Two upright heating rods, 12 mm across and at about 600 C, warm a person in front of a heater. Design the mirror behind them. x is from the middle, y back from the head's front corners.

- Rod axes at x ±65, y 45.
- Sheet-steel end plates, 337 mm apart when cold, close the top and bottom. They can be slotted to suit.
- The head's side walls are 268 mm apart inside from y 12 to y 28; behind that they slant inwards at 45 degrees. The mirror must fill the opening between them, with its front edge at y 1.5.
- A flat baffle stands at y 68; air has to rise in front of it.
- An earth lead with an M3 ring lug is screwed on below the lower plate, near the middle.
- As much radiation as possible goes forward in a broad beam.
- 100,000 a year.

Aluminium reflects heat radiation better than steel and can be bought mirror-bright, so I press 0.5 mm 1050-H14 strip under protective film.

Each rod gets its own trough, close to a parabola with a 16 mm focal length and the rod at its focus. The trough is 120 mm wide, and its rims stand about 37 to 43 mm in front of the rod's axis, so the mirror catches roughly 69% of the radiation. The metal stays 9 mm from the sheath, and 7 mm remains for air in front of the baffle. Between the troughs is a narrow ridge. At the sides the sheet runs out to the walls and turns back along them.

The section is the same all along, which keeps the press tool simple. Three tabs at each end go through slots in the plates. The lower middle one is 16 mm long and pierced for the earth screw. The body is 0.4 mm short at each end. That takes a rise of about 100 K, so the real temperature must be measured.

The model, in FreeCAD:

```python
"""Reflector."""

import FreeCAD as App
import Part
from FreeCAD import Vector

CLEAR = {2.9: 3.2, 3: 3.4, 4: 4.5, 4.2: 4.5, 8: 8.2, 10: 10.2}
HALF = 134
KNEE_Y = 28
DEPTH = 84
BRIGHT = 0.5
GUARD_LOW = 78
TRIM_H = 16
FLOOR_Z, ROOF_Z = GUARD_LOW + TRIM_H + BRIGHT, 431.5
TRIM_BACK = 1.5
ELEMENT_X = 65
ELEMENT_Y = 45
FOCUS = 16
RIDGE_Y, TAB_W, TAB_L, END_PLAY = 8, 8, 4, 0.4
BOND_TAB_L, BOND_TAB_HOLE = 16, 11


def outline(points):
    """A closed line from a sharp first point; a third number rounds a corner."""
    first = Vector(*points[0][:2], 0)
    edges, end = [], first
    for before, point, after in zip(points, points[1:], points[2:] + points[:1]):
        corner = Vector(*point[:2], 0)
        if len(point) == 2:
            edges.append(Part.LineSegment(end, corner).toShape())
            end = corner
            continue
        radius = point[2]
        back = (Vector(*before[:2], 0) - corner).normalize()
        ahead = (Vector(*after[:2], 0) - corner).normalize()
        middle = (back + ahead).normalize()
        sine = back.cross(middle).Length
        reach = radius * back.dot(middle) / sine
        start = corner + back * reach
        edges.append(Part.LineSegment(end, start).toShape())
        end = corner + ahead * reach
        edges.append(Part.Arc(start, corner + middle * (radius / sine - radius), end).toShape())
    edges.append(Part.LineSegment(end, first).toShape())
    return Part.Wire(edges)


def inset(points, depth):
    """The same line, moved to its left; radii stay concentric."""
    ways = [(Vector(*b[:2], 0) - Vector(*a[:2], 0)).normalize() for a, b in zip(points, points[1:])]
    moved = []
    for point, before, after in zip(points, ways[:1] + ways, ways + ways[-1:]):
        shift = Vector(0, 0, 1).cross(before + after) * (depth / (1 + before.dot(after)))
        turn = 1 if before.cross(after).z > 0 else -1
        moved.append((point[0] + shift.x, point[1] + shift.y, *(max(r - turn * depth, 0.5) for r in point[2:])))
    return moved


def strip(points, thickness):
    """The section of a sheet that lies to the left of a line."""
    return Part.Face(outline(points + inset(points, thickness)[::-1]))


def mirrored(points):
    return [(-p[0], *p[1:]) for p in points[::-1]]


def reflector_line():
    """Two parabolic troughs with the elements at their foci, each drawn as three arcs on four tangents."""
    near, far, floor = 22, 60, ELEMENT_Y + FOCUS
    shoulder, shoulder_y = (near + far) / 2, floor - near * far / (4 * FOCUS)
    reach = lambda y: shoulder + (shoulder_y - y) * 2 * FOCUS / far
    half = [(ELEMENT_X - reach(RIDGE_Y), RIDGE_Y, 3), (ELEMENT_X - shoulder, shoulder_y, 90), (ELEMENT_X, floor + near**2 / (4 * FOCUS), 38),
            (ELEMENT_X + shoulder, shoulder_y, 90), (ELEMENT_X + reach(TRIM_BACK), TRIM_BACK, 3), (HALF, TRIM_BACK, 3), (HALF, KNEE_Y - 3)]
    return mirrored(half) + half


height = ROOF_Z - FLOOR_Z
sheet = strip(reflector_line(), BRIGHT).extrude(Vector(0, 0, BOND_TAB_L + height + TAB_L))
sheet.translate(Vector(0, 0, -BOND_TAB_L))


def tab(x, below):
    bar = Part.makeBox(TAB_W, DEPTH, below + height + TAB_L, Vector(x - TAB_W / 2, 0, -below))
    corners = [e for e in bar.Edges if abs(e.tangentAt(e.FirstParameter).y) > 0.99]
    return bar.makeFillet(2, corners)


# tabs for the end plates
tabs = [
    tab(-ELEMENT_X, TAB_L),
    tab(0, BOND_TAB_L),  # this one takes the earth lead
    tab(ELEMENT_X, TAB_L),
]
bond_hole = Part.makeCylinder(CLEAR[3] / 2, DEPTH, Vector(0, 0, -BOND_TAB_HOLE), Vector(0, 1, 0))

blank = Part.makeBox(3 * HALF, DEPTH, height - 2 * END_PLAY, Vector(-3 * HALF / 2, 0, END_PLAY))
blank = blank.multiFuse(tabs).cut(bond_hole).removeSplitter()

result = sheet.common(blank).removeSplitter()
Part.show(result)
```
